Two bars run along the top side edges of a 150 mm wooden toy cube, and this is one of them. It spans the 120 mm between front and rear walls and carries one side of a loose lid. Measure from the cube's top and side faces.

- A 3.5 x 40 wood screw enters each end by 25.5 mm, on a line 9 mm from both faces.
- A 6 mm side wall comes up from below. Its mid-plane is 9 mm from the side face and its top edge 15.3 mm below the top.
- The lid is 9 mm thick and flush with the top. Its edge is 15.5 mm from the side face and can shift 0.5 mm either way.
- The end walls' corners are rounded 5 mm.

Stay within 24 mm of both faces. A child leaning on the lid can put 90 N on this bar. We need 40,000 a year.

One section along the whole length means I can profile pine strip, saw it to 120 mm and drill the ends in a jig. An 18 mm square puts the screws on its centre line, in 2.5 mm pilots 28 mm deep.

The lid lies on a ledge 3 mm wide and 9 mm down. It overlaps by 2.5 mm, and still by 2 mm when pushed to the far side. That load sits up to 9 mm off the screw line, so 90 N twists the bar with 810 N mm, and one screw in each end is a poor hold against turning. The side wall does that work: it is glued into a groove 6.2 mm wide and 3.5 mm deep in the underside. The groove's floor stays 4.2 mm clear of the pilots.

The outer edge is rounded 5 mm to run on from the end walls.

CAD program (FreeCAD, mm):

```python
"""Upper rail. The origin is the bar's middle, 9 mm in from the cube's top and side faces; +y is up and z runs along the bar."""

import FreeCAD as App
import Part
from FreeCAD import Vector

CUBE = 150
END_T, END_R = 15, 5  # front and rear panels
RAIL, RAIL_R = 18, 3
RAIL_L = CUBE - 2 * END_T
GLUE = 0.1
SIDE_T, SIDE_GROOVE = 6, 3.5  # a side panel is glued into this rail and one below it, so that they can't turn on their screws
LID_T = 9
LEDGE = 3
PILOT_D = 2.5
PILOT_L = 28

# The outside of the cube lies toward -x; the groove faces down, toward -y.
bar = Part.makeBox(RAIL, RAIL, RAIL_L, Vector(-RAIL / 2, -RAIL / 2, -RAIL_L / 2))
long_edges = [e for e in bar.Edges if abs(e.CenterOfMass.z) < 0.001]
bar = bar.makeFillet(END_R, [e for e in long_edges if e.CenterOfMass.x < 0 and e.CenterOfMass.y > 0])
long_edges = [e for e in bar.Edges if abs(e.CenterOfMass.z) < 0.001]
bar = bar.makeFillet(RAIL_R, [e for e in long_edges if e.CenterOfMass.y < 0])

groove = Part.makeBox(
    SIDE_T + 2 * GLUE,
    2 * SIDE_GROOVE,
    RAIL_L,
    Vector(-SIDE_T / 2 - GLUE, -RAIL / 2 - SIDE_GROOVE, -RAIL_L / 2),
)
# ledge for the lid
ledge = Part.makeBox(
    2 * LEDGE,
    2 * LID_T,
    RAIL_L,
    Vector(RAIL / 2 - LEDGE, RAIL / 2 - LID_T, -RAIL_L / 2),
)
bar = bar.cut(groove).cut(ledge)

bar = bar.cut(Part.makeCylinder(PILOT_D / 2, PILOT_L, Vector(0, 0, RAIL_L / 2 - PILOT_L)))
bar = bar.cut(Part.makeCylinder(PILOT_D / 2, PILOT_L, Vector(0, 0, -RAIL_L / 2)))

result = bar.removeSplitter()
Part.show(result)
```
